Please design the front of the toy's panelled chest and ribbed waist, 100,000 a year. Datum: the floor (z), the centre line (x) and the joint with the back shell.

- Back shell: 2.9 mm holes in 5.65 mm recesses, 1 mm deep, at x ±33.6 (z 194.6 and 172.5) and x ±25.3 (z 147).
- Gearbox: front wall 17.2 mm ahead of the joint, with a 6.1 mm locating hole at z 143.5.
- Arm hubs, half in each shell, on z 184: 14.0 mm across at x 21, 13.6 at x 40. Their 17 mm flanges, inboard of x 21.1, pull outward with 70 N.
- Neck: 22 mm, with 3 mm keys 25 mm across, above a 27 mm flange whose top is at z 201.
- Pelvis: rim at z 129.6, opening 68.8 mm wide and 21.9 mm forward.
- Belly plate and collar emblem: 3 mm pegs at z 137 and 160.5, 2 mm at z 197.3.
- Shoulder studs: 4 × 5.5 mm tabs in the joint at x ±29.5.

Six shell joints, two bearings and a styled face in one piece, 100,000 times a year, call for injection-moulded ABS. The wall is 1.8 mm, and the mould opens straight forward from the joint.

Six 5.5 mm posts with 2.1 mm pilots for tapping screws run 1 mm past the joint into the back shell's recesses, so they also locate the halves. A hollow 6 mm peg enters the gearbox by 4 mm, and its 7 mm shoulder bears on the wall.

The arm's 70 N arrives at the hub flange. A rib 22 mm from the centre line takes it, and cross ribs tie this to the upper and middle screw posts. The half bores are 14.2 mm at the rib and 13.8 mm at the outer wall, which leaves 0.2 mm of play on the tapered hub.

A 67.4 mm wide skirt enters the pelvis. Panels, badge and vents have bevelled edges, so that they leave the cavity without slides.

The model, in CadQuery:

```python
"""Torso front."""

import cadquery as cq
import math

WALL = 1.8
DRAFT = 1
FINE = 0.6
PILOT = 2.1
POST = 5.5
TOWER = 8.2
NEST = 1
RUN, PIVOT, LEAD_IN = 0.25, 0.2, 0.3  # play of a moulded bearing, and of one in the walking linkage; chamfer
CRANK_Z = 127
ARM_X, SHOULDER_Z = 55, 184
CHEST = [(150, 31, 24.2, 23, 0.66), (153, 33, 26, 24.5, 0.66), (158, 36.6, 29, 26, 0.66), (164, 40.6, 32.3, 27.5, 0.64), (168, 41.6, 33.7, 28, 0.64), (177, 41.7, 35, 28, 0.64),
         (187, 41.7, 33.4, 27.5, 0.66), (194, 41.2, 29.5, 25.5, 0.68), (199, 39.7, 24, 22, 0.7), (202, 37.3, 19, 18, 0.72), (203.4, 34.5, 15.5, 15.5, 0.74)]
WAIST = [(129.8, 35, 23.2, 23, 0.72), (145.3, 29.4, 22, 21.8, 0.7), (152, 30.4, 23.5, 22.2, 0.66), (158, 31.3, 25.6, 23, 0.66), (169, 32, 28.8, 23.5, 0.66)]
WAIST_ROOM = [(126, 32.3, 19.9, 19.9, 0.72), (132, 32.1, 20.6, 20.5, 0.73), (145.3, 27.5, 20, 19.9, 0.71), (152, 28.4, 21.4, 20.2, 0.66), (158, 29.2, 23.5, 21, 0.66), (171, 30, 27.2, 21.6, 0.66)]
SKIRT = [(127.8, 33.7, 21.4, 21.4, 0.72), (130.5, 33.7, 21.4, 21.4, 0.72)]
NECK_SPIGOT = 11
ARCH = [(0, 165.3), (7, 164.6), (13, 162.4), (18, 159), (23, 155.8), (28, 153.6), (34, 152.4), (46, 152)]
WAIST_GROOVES = [133.5, 137.5, 141.4, 145.3, 149.3, 153.2, 157.2]
PEC = [(0.7, 175.4), (12, 174.9), (22, 173.2), (32, 170.1), (40, 165.8), (40.9, 184), (38.3, 192.8), (31.5, 197.7), (19.3, 199.7), (0.7, 191)]
PEC_RIB = [(1.3, 176.6), (3.9, 176.5), (3.9, 189), (19.7, 196.5), (30.4, 194.7), (36.2, 190.6), (37.7, 192.4), (31.3, 197.1), (19.4, 199.1), (1.3, 190.6)]
SHOULDER_CAP = [(18.6, 200.2), (31.7, 198.2), (38.9, 193.1), (40.8, 188.6), (40.8, 207), (18.6, 207)]
BADGE_AT, BADGE_D, BADGE_FLASH = (-21, 184.6), 16, [(-2.8, -3.6), (1, -0.6), (2.8, 3.6), (-1, 0.6)]
VENTS_AT, VENT_PITCH, DIMPLE_AT = (25.5, 192), 3, (12.5, 189.6)
TORSO_SCREWS = [(s * x, z) for x, z in ((33.6, 194.6), (33.6, 172.5), (25.3, 147)) for s in (-1, 1)]
STUD_X = 29.5
STUD_TAB = (4, 5.5)
BELLY = [(0, 130.3), (11, 130.3), (11, 145.5), (13.2, 161.8), (7, 164.1), (0, 164.8)]
BELLY_BACK = [(-23.8, 129), (-22.5, 145.5), (-29, 166)]
BELLY_PEGS = [(0, 137), (0, 160.5)]
COLLAR_AT, COLLAR_TILT = (28.2, 197.3), 42
PEG_HOLE = 3.1
CASE_PEG = 6
TORSO_PEG_Z = 143.5
TORSO_PEG_DEPTH = 4
POD_HALF = 13
HUB_D = 14
HUB_ROOT = 21.1
MODULE = 0.5
PINION_TEETH = 10
SECOND_TEETH = 30
THIRD_TEETH = 36
OUTPUT_TEETH = 38
MESH_ANGLES = (114.5, 58.5, 153)  # from the crankshaft up to the third, second and crown shafts


def polar(r, angle, at=(0, 0)):
    return (at[0] + r * math.cos(math.radians(angle)), at[1] + r * math.sin(math.radians(angle)))


def centres(teeth):
    return MODULE * (PINION_TEETH + teeth) / 2


OUTPUT_AT = (0, CRANK_Z)
THIRD_AT = polar(centres(OUTPUT_TEETH), MESH_ANGLES[0], OUTPUT_AT)
SECOND_AT = polar(centres(THIRD_TEETH), MESH_ANGLES[1], THIRD_AT)
CROWN_AT = polar(centres(SECOND_TEETH), MESH_ANGLES[2], SECOND_AT)
MOTOR_Y = CROWN_AT[0]
CASE_FRONT = MOTOR_Y - 9.3
HUB_END = ARM_X - POD_HALF


def both(half):
    """A symmetric outline from its right half, which starts and ends on the centre line."""
    return half + [(-x, y) for x, y in half[-2:0:-1]]


def pair(*outlines):
    """Outlines and their mirror images."""
    return [[(s * x, y) for x, y in points] for points in outlines for s in (1, -1)]


def pins(places, d, start, end, draft=DRAFT):
    """Round posts or holes square to the seam: d across at start, and wider toward end by the draft."""
    far = d / 2 + abs(end - start) * math.tan(math.radians(draft))
    return cq.Workplane(obj=cq.Compound.makeCompound([
        cq.Solid.makeCone(d / 2, far, abs(end - start), cq.Vector(x, -start, z), cq.Vector(0, start - end, 0))
        for x, z in places
    ]))


def pilots(places, mouth, end):
    """Holes for tapping screws."""
    return pins(places, PILOT, mouth, end, -FINE)


def drawn_in(points, by):
    """A polygon with each side moved inward."""
    sides = list(zip(points, points[1:] + points[:1]))
    turn = math.copysign(1, sum(a[0] * b[1] - a[1] * b[0] for a, b in sides))
    normals = [cq.Vector(a[1] - b[1], b[0] - a[0], 0).normalized() * turn for a, b in sides]
    return [(cq.Vector(*at, 0) + (a + b) * (by / (1 + a.dot(b)))).toTuple()[:2] for at, a, b in zip(points, normals[-1:] + normals, normals)]


def drafted(points, start, end, draft):
    """A prism square to the seam, through an outline at start, and narrower toward end by the draft."""
    far = drawn_in(points, abs(end - start) * math.tan(math.radians(draft)))
    return (
        cq.Workplane("XZ", origin=(0, -start, 0))
        .polyline(points).close()
        .workplane(offset=end - start)
        .polyline(far).close()
        .loft()
    )


def slot(at, size):
    return [(at[0] + sx * size[0] / 2, at[1] + sz * size[1] / 2) for sx, sz in ((-1, -1), (1, -1), (1, 1), (-1, 1))]


def ring(at, d):
    return [polar(d / 2, angle, at) for angle in range(0, 360, 30)]


def bevelled(points, low, high, run, smooth=False):
    """A prism from the seam to the front, through an outline on the chest. Between two heights over the chest its wall slopes in by run (out, if negative)."""
    body = chest().val()

    def over(x, z, height):
        inside = cq.Edge.makeLine(cq.Vector(x, -45, z), cq.Vector(x, 1, z)).intersect(body)
        hit = min((v.Center() for v in inside.Vertices()), key=lambda at: at.y)
        normal = body.facesIntersectedByLine((x, -45, z), (0, 1, 0))[0].normalAt(hit)
        return cq.Vector(x, hit.y - height / max(-normal.y, 0.4), z)

    def loop(corners, place):
        if smooth:
            curve = cq.Edge.makeSpline([place(*at) for at in corners], periodic=True, parameters=list(range(len(corners) + 1)))
            return cq.Wire.assembleEdges([curve])
        steps = [place(a[0] + (b[0] - a[0]) * k / 4, a[1] + (b[1] - a[1]) * k / 4) for a, b in zip(corners, corners[1:] + corners[:1]) for k in range(4)]
        steps.append(steps[0])
        return cq.Wire.assembleEdges([cq.Edge.makeSpline(steps[i:i + 5], parameters=list(range(5))) for i in range(0, len(steps) - 1, 4)])

    top = drawn_in(points, run)
    return cq.Workplane(obj=cq.Solid.makeLoft([
        loop(points, lambda x, z: cq.Vector(x, -0.5, z)),
        loop(points, lambda x, z: over(x, z, low - 0.25)),
        loop(top, lambda x, z: over(x, z, high + 0.25)),
        loop(top, lambda x, z: cq.Vector(x, -45, z)),
    ], True))


def raised(points, low, high, run, **options):
    """A panel with bevelled edges that stands on the front of the chest."""
    return bevelled(points, low, high, run, **options).intersect(chest(-high))


def sunk(points, low, high, run, **options):
    """Cutter for a panel or groove with bevelled edges in the front of the chest."""
    return bevelled(points, low, high, -run, **options).cut(chest(-low))


def section(row, tilt, lean):
    """Half an outline at a height, standing just behind the seam. It leans in from the seam for draft, and an end section tilts for the same reason."""
    z, half, high, full = row
    lean = min(lean * high, half / 3)
    quarter = [(half, -0.1), (half - lean * (0.05 + 0.7 * full), high * (0.05 + 0.7 * full)), ((half - lean) * (0.3 + 0.7 * full), high)]
    outline = [(-x, y) for x, y in quarter] + [(0, high)] + quarter[::-1]
    a, b, c, d, e, f, g = [cq.Vector(x, -y, z + tilt * y) for x, y in outline]
    # The cubic B-spline with poles a to g, through its points at the knots
    knots = [a, b * (1 / 4) + c * (7 / 12) + d * (1 / 6), c * (1 / 6) + d * (2 / 3) + e * (1 / 6), d * (1 / 6) + e * (7 / 12) + f * (1 / 4), g]
    curve = cq.Edge.makeSpline(knots, tangents=[(b - a) * 3, (g - f) * 3], parameters=[0, 1, 2, 3, 4], scale=False)
    return cq.Wire.assembleEdges([curve, cq.Edge.makeLine(g, a)])


def even(rows, count):
    """Rows at even steps, on curves that pass through the given ones and never overshoot them."""
    steps = [math.hypot(b[0] - a[0], max(abs(v - u) for u, v in zip(a[1:3], b[1:3]))) for a, b in zip(rows, rows[1:])]
    rates = [[(v - u) / h for u, v in zip(a, b)] for a, b, h in zip(rows, rows[1:], steps)]
    slopes = [rates[0], *([2 * p * q / (p + q) if p * q > 0 else 0 for p, q in zip(a, b)] for a, b in zip(rates, rates[1:])), rates[-1]]
    out = []
    for i in range(count):
        s, k = i * sum(steps) / (count - 1), 0
        while k < len(steps) - 1 and s > steps[k]:
            s, k = s - steps[k], k + 1
        t, h = s / steps[k], steps[k]
        out.append([(1 + 2 * t) * (1 - t) ** 2 * a + t * (1 - t) ** 2 * h * p + t * t * (3 - 2 * t) * b + t * t * (t - 1) * h * q for a, b, p, q in zip(rows[k], rows[k + 1], slopes[k], slopes[k + 1])])
    return out


def row_at(rows, x):
    """The row at x, straight between its neighbours."""
    x = min(max(x, rows[0][0]), rows[-1][0])
    a, b = next((a, b) for a, b in zip(rows, rows[1:]) if x <= b[0])
    return [u + (v - u) * (x - a[0]) / (b[0] - a[0]) for u, v in zip(a, b)]


def inset(rows, wall, shut):
    """The rows of a surface that lies a wall further in (further out, if negative). It runs past an end that isn't shut."""
    first, last = (rows[k][0] + way * (wall if shut[k] else -abs(wall) / 2 - 0.2) for k, way in ((0, 1), (-1, -1)))
    ball = [polar(wall, angle) for angle in range(0, 181, 10)]
    out = []
    for row in rows:
        x = first + (row[0] - rows[0][0]) * (last - first) / (rows[-1][0] - rows[0][0])
        near = [(row_at(rows, x + dx), dy) for dx, dy in ball if wall > 0 or not (shut[0] and x + dx < rows[0][0] - 1e-6 or shut[1] and x + dx > rows[-1][0] + 1e-6)]
        out.append([x, *((min if wall > 0 else max)(r[i] - dy for r, dy in near) for i in (1, 2)), row_at(rows, x)[3]])
    return out


def shell_half(rows, wall=0, shut=(True, True), count=16, ruled=False):
    """The front half of a body shell, lofted upward through rows (height, half width, front, back, fullness) and standing on the seam."""
    rows = [(z, half, front, full) for z, half, front, back, full in rows]
    if wall:
        rows = inset(even(rows, 60), wall, shut)
    if not ruled:
        rows = even(rows, count)
    draft, wires = math.tan(math.radians(1.5 * DRAFT)), []
    for k, row in enumerate(rows):
        a, b = rows[max(k - 1, 0)], rows[min(k + 1, len(rows) - 1)]
        steep = 1 if ruled else min(math.hypot(1, abs(b[1] - a[1]) / (b[0] - a[0])), 2)
        place = (row[0] - rows[0][0]) / (rows[-1][0] - rows[0][0])
        wires.append(section(row, draft * (shut[0] * (1 - place) - shut[1] * place), draft * steep))
    behind = cq.Workplane("XY").box(200, 10, 500, centered=(True, False, True))
    return cq.Workplane(obj=cq.Solid.makeLoft(wires, ruled)).cut(behind)


def chest(wall=0):
    return shell_half(CHEST, wall, shut=(False, True))


def waist_room(grown=0):
    return shell_half(WAIST_ROOM, -grown, shut=(False, False), count=12)


def above_arch(rise=0, until=None):
    """All that lies above the chest's lower edge, which is arched in front; with until, a band along that edge."""
    points = [(-x, z) for x, z in ARCH[:0:-1]] + ARCH
    wires = []
    for depth in (-1, 44):
        slope = (depth - 28) * math.tan(math.radians(1.5 * DRAFT))
        zone = cq.Workplane("XZ", origin=(0, -depth, 0)).spline([(x, z + rise + slope) for x, z in points])
        if until:
            top = [(x, z + until - slope) for x, z in points[::-1]]
            zone = zone.lineTo(*top[0]).spline(top[1:], includeCurrent=True)
        else:
            zone = zone.lineTo(points[-1][0], 215).lineTo(points[0][0], 215)
        wires.append(zone.close().val())
    return cq.Workplane(obj=cq.Solid.makeLoft(wires, True))


def chest_room(wall):
    return chest(wall).intersect(above_arch(wall))


def hub_d(x):
    """The shoulder hub narrows outward by its draft."""
    return HUB_D - 2 * (x - HUB_ROOT) * math.tan(math.radians(FINE))


def seam_openings():
    """Half holes in the torso's seam: shoulder hubs, neck with its keys, and the studs' tabs."""
    top = cq.Workplane("XY", origin=(0, 0, CHEST[-1][0] - 4))
    openings = (
        top.circle(NECK_SPIGOT + 0.15).extrude(9)
        .union(top.rect(2 * NECK_SPIGOT + 3.3, 3.2).extrude(9))
        .union(top.pushPoints([(-STUD_X, 0), (STUD_X, 0)]).rect(STUD_TAB[0] + 0.2, STUD_TAB[1] + 0.1).extrude(9))
    )
    # The inner rib's bearing and the wall's, each to the hub's size there, with a lead-in. The wider bore runs on past the screw tower above the hub
    hub = cq.Workplane("YZ", origin=(0, 0, SHOULDER_Z))
    for x, end, reach in ((HUB_ROOT, TORSO_SCREWS[1][0] + TOWER / 2, HUB_ROOT + 4), (HUB_END - 2, HUB_END + 8, HUB_END + 8)):
        r = (hub_d(x) + PIVOT) / 2
        lead_in = both([(0, -r - 0.5), (1.4, 0.4 - r), (1.4, r - 0.4), (0, r + 0.5)])
        openings = openings.union(hub.circle(r).extrude(end, both=True))
        openings = openings.union(hub.polyline(lead_in).close().extrude(reach, both=True))
    return openings


def torso_half():
    """The outside: chest, shoulder caps, ribbed waist, and the skirt that enters the pelvis."""
    rows = [WAIST[0], WAIST[-1]]
    for z in WAIST_GROOVES:
        for step, depth in ((-0.5, 0), (0, 0.6), (0.9, 0)):
            row = row_at(WAIST, z + step)
            rows.append((row[0], *(size - depth for size in row[1:4]), row[4]))
    half = chest().intersect(above_arch())
    half = half.union(chest(-0.7).intersect(above_arch(-0.3, 2.8)))
    for points in pair(SHOULDER_CAP):
        half = half.union(drafted(points, 0, 45, DRAFT).intersect(chest(-0.8)))
    for levels in (sorted(rows), SKIRT):
        # The open rims close in from the seam for draft
        low, high = levels[0][0], SHOULDER_Z
        between_rims = drafted(slot((0, (low + high) / 2), (120, high - low)), -2, 43, FINE)
        half = half.union(shell_half(levels, shut=(False, False), ruled=True).intersect(between_rims))
    return half


def shoulder_ribs(depth):
    """Inner bearings of the shoulder hubs. They are tied to the screw posts, to take a pull on the arm."""
    x, (post_x, high), (_, low), thick = HUB_ROOT + RUN + 0.6, TORSO_SCREWS[1], TORSO_SCREWS[3], 1.2 + depth / 55
    ribs = cq.Workplane("XY")
    for s in (1, -1):
        ribs = ribs.union(drafted(slot((s * x, (low + high) / 2), (thick, high - low + thick + 1)), depth, 0, FINE))
        for z in (low, high):
            ribs = ribs.union(drafted(slot((s * (x + post_x) / 2, z), (post_x - x, thick)), depth, 0.3, FINE))
    return ribs


def case_peg(z, wall, depth, reach):
    """A hollow post whose shoulder bears on a wall of the gearbox and whose tip goes through it."""
    at, shoulder = [(0, z)], wall + 0.05
    return (
        pins(at, CASE_PEG, shoulder, shoulder - depth, -DRAFT)
        .faces(">Y").edges().chamfer(LEAD_IN)
        .union(pins(at, CASE_PEG + 1, shoulder, reach, FINE))
        .cut(pins(at, CASE_PEG - 2.4, shoulder - depth, reach, -FINE))
    )


def belly_layer(back, front):
    """A layer of the belly plate's two facets, measured from its seat."""
    points = [(y - back, z) for y, z in BELLY_BACK] + [(y - front, z) for y, z in BELLY_BACK[::-1]]
    return cq.Workplane("YZ").polyline(points).close().extrude(30, both=True)


def collar_seat():
    return cq.Plane((0, -COLLAR_AT[0], COLLAR_AT[1]), (1, 0, 0), (0, *polar(-1, -COLLAR_TILT)))


def collar_layer(back, front):
    """A layer over the sloping seat of the collar emblem."""
    return cq.Workplane(collar_seat()).workplane(offset=back).rect(60, 60).extrude(front - back)


def collar_outline(points):
    return [(x, COLLAR_AT[1] + z) for x, z in both(points)]


torso = torso_half()
for points in pair(PEC):
    torso = torso.union(raised(points, 0, 1.2, 1.1))
for points in pair(PEC_RIB):
    torso = torso.union(raised(points, 1, 1.9, 0.9))
for points in (ring(BADGE_AT, BADGE_D - 0.8), ring(DIMPLE_AT, 2.4)):
    torso = torso.cut(sunk(points, 0.55, 1.2, 0.9, smooth=True))
torso = torso.union(raised(ring(BADGE_AT, BADGE_D - 2), 0.55, 1.3, 1, smooth=True))
torso = torso.cut(sunk([(BADGE_AT[0] + x, BADGE_AT[1] + z) for x, z in BADGE_FLASH], 0.7, 1.3, 0.7))
for k in (-1, 0, 1):
    torso = torso.cut(sunk(slot((VENTS_AT[0] + k * VENT_PITCH, VENTS_AT[1]), (0.5, 3)), 0.5, 1.2, 0.8))
torso = torso.union(drafted(both(BELLY), 18, 63, FINE).intersect(belly_layer(-4, 0)))
torso = torso.union(drafted(collar_outline([(0, -3.2), (3.6, 0), (0, 3.2)]), 0, 45, DRAFT).intersect(collar_layer(-5, 0)))
torso = torso.cut(chest_room(WALL)).cut(waist_room())

inside = chest_room(WALL / 2).union(waist_room(WALL / 2))
fittings = shoulder_ribs(35).union(case_peg(TORSO_PEG_Z, -CASE_FRONT, TORSO_PEG_DEPTH, 30))
torso = torso.union(fittings.intersect(inside))
# Posts for tapping screws, from the shell's wall to just past the joint
torso = torso.union(pins(TORSO_SCREWS, POST, 0, 35, FINE).intersect(inside))
torso = torso.union(pins(TORSO_SCREWS, POST, 0, -NEST, -3))
torso = torso.cut(seam_openings())
for at, depth in zip(TORSO_SCREWS, (15, 15, 18, 18, 9, 9)):
    torso = torso.cut(pilots([at], -NEST, depth))
torso = torso.cut(pins(BELLY_PEGS, PEG_HOLE - 0.1, 18, 35, FINE))
torso = torso.cut(pins([(0, COLLAR_AT[1])], PEG_HOLE - 1.1, 20, 35, FINE))

result = torso
```
